Water that gets into a window motor's plug must not creep down its two blades. A seal is wanted for the floor of the cup.

- Cup: 29.9 mm across at the floor, widening slightly upward.
- Two key ribs stand on one side, their inner ends on a line 11.2 mm from the centre.
- Blades: 2.8 x 0.8 mm, at 3.5 mm to each side of the centre and 4.7 mm toward the ribs, broad sides facing the ribs.
- The latched plug's face stops about 1 mm above the floor.
- It must stay in place with the plug out, and stay soft from -30 to 80 °C.
- 200,000 a year.

Silicone stays soft over the whole temperature range, and a flat shape can be stamped from sheet, with no mould to pay for. The sheet is 1.2 mm thick, so the latched plug squeezes it by about 0.2 mm. For that it must be closed-cell silicone sponge, whose cells give way. Solid silicone keeps its volume: the seal's 800 mm³ wouldn't go into the 700 mm³ at most between the floor and the plug's face, and the plug wouldn't latch.

The outline is a 30.4 mm disc, half a millimetre larger than the floor, so its edge presses on the cup's wall. One side is cut straight, 11.2 mm from the centre, to lie against the key ribs; that also means it fits only one way round.

The blades pass through slits of 2.6 x 0.6 mm. Each is 0.2 mm smaller than its blade both ways, so the rubber grips the metal all round and holds the seal down when the plug is out.

The part in CadQuery (millimetres):

```python
"""Plug seal."""

import math

import cadquery as cq

PLAY = 0.2
FLANGE_Y = 43
FRAME_T = 4.6
CUP = (79, 50)
CUP_IN_R = 15.2
SEAL_T = 1.2
KEY_Y = -11.2
BLADE_W = 2.8
BLADE_T = 0.8
TERMINAL_Y = FLANGE_Y + FRAME_T / 2
TERMINALS = {"Short": (5.2, 62.2, -2, 75.5), "Long": (2.2, 59.2, -5, 82.5)}  # lead's z, drop's x, run's z, blade's x

key_x = math.sqrt(CUP_IN_R**2 - KEY_Y**2)

seal = (
    cq.Workplane("XY")
    .moveTo(-key_x, KEY_Y)
    .threePointArc((0, CUP_IN_R), (key_x, KEY_Y))
    .close()  # lies against the keys
    .pushPoints([(x - CUP[0], TERMINAL_Y - CUP[1]) for *_, x in TERMINALS.values()])  # slits that grip the blades
    .rect(BLADE_W - PLAY, BLADE_T - PLAY)
    .extrude(SEAL_T)
)

result = seal
```
